Two geared arms drive a small gripper's fingers. One sits on the servo, the other needs a pivot of its own, and this plate provides it. It also steadies the posts of two idler links. Heights are from the wrist's roll axis, distances forward from the roll horn's face.

- Servo: case top at −5, a collar 13 across up to −3.5, horn underside at −1. Its shaft is 21 forward, 12.5 right.
- Free arm's M3 pivot: 21 forward, 12.5 left. The servo's case lies right under it.
- Posts: M3 screws 13 forward, 33.5 to each side, with spacers that end at −4.
- The roll horn's screw, head 5.7 across, is brought down to the roll axis up to 10 forward.

With one finger blocked wide open, the free arm pushes its pivot sideways with up to 540 N, at a height of 3. All in mm; 1,000 a year.

Case and horn leave 4 mm of height. A flat 2 mm plate resting on the spacers fills −4 to −2 and keeps 1 mm clear on both sides. It is laser-cut from 5052-H32.

A 15 mm eye passes the servo's collar with 1 mm to spare all round. For the free arm's pivot there is no room below for a screw head or a driver. The plate therefore has a 3 mm hole for a stud that is pressed in with its head flush. That hole is drilled in a jig, as the press fit needs a truer hole than the laser leaves. The stud's hold at 540 N is to be tested.

The rear edge lies 8 mm forward, in the way of the roll horn's screw. A notch 8 mm wide and 3 mm deep lets the head down to the axis.

The outline tapers from the two posts, 77 mm across, to the front. The corners are rounded to 5 mm.

The part in FreeCAD (millimetres):

```python
"""Claw bridge. Lies over the gripper's servo, steadies the link pivots and carries the idle crank.

z = 0 is the plate's underside, 4 below the roll axis; x = 0 is the roll horn's face, forward is -x and right is +y.
"""

import FreeCAD as App
import Part
from FreeCAD import Vector

SHEET = 2  # the plate's thickness, 5052-H32
CLEAR_M3 = 3.4
GEAR_MODULE = 1.25
GEAR_TEETH = 20
GEAR_R = GEAR_MODULE * GEAR_TEETH / 2
CRANK_X = -21
LINK_BACK = 8
LINK_OUT = 21
CLAW_LOBE = 5
BRIDGE_R, BRIDGE_EYE, BRIDGE_NOTCH = 12, 15, (3, 8)  # the notch lets the roll horn's centre screw in
IDLE_PIVOT = (CRANK_X, -GEAR_R)
STUD_D = 3
LINK_PIVOTS = [(CRANK_X + LINK_BACK, side * (GEAR_R + LINK_OUT)) for side in (1, -1)]


def holes(places, d):
    """Cylinders for round holes, as a list of their own that the caller subtracts."""
    return [Part.makeCylinder(d / 2, SHEET, Vector(x, y, 0)) for x, y in places]


def round_corners(shape, radius):
    """Fillets all the upright edges of a plate."""
    return shape.makeFillet(radius, [e for e in shape.Edges if e.BoundBox.ZLength > SHEET / 2])


pivot_x, pivot_y = LINK_PIVOTS[0]
half = [(pivot_x + CLAW_LOBE, pivot_y + CLAW_LOBE), (pivot_x - CLAW_LOBE + 1, pivot_y + CLAW_LOBE), (CRANK_X - BRIDGE_R, GEAR_R + BRIDGE_EYE / 2)]
points = [Vector(x, y, 0) for x, y in half + [(x, -y) for x, y in half[::-1]]]
outline = Part.Face(Part.makePolygon(points + points[:1]))
bridge = round_corners(outline.extrude(Vector(0, 0, SHEET)), CLAW_LOBE)

notch = Part.makeBox(2 * BRIDGE_NOTCH[0], BRIDGE_NOTCH[1], SHEET, Vector(pivot_x + CLAW_LOBE - BRIDGE_NOTCH[0], -BRIDGE_NOTCH[1] / 2, 0))
bridge = bridge.cut(round_corners(notch, 1.5))
bridge = bridge.cut(holes([(CRANK_X, GEAR_R)], BRIDGE_EYE) + holes(LINK_PIVOTS, CLEAR_M3) + holes([IDLE_PIVOT], STUD_D))

result = bridge
Part.show(result)
```
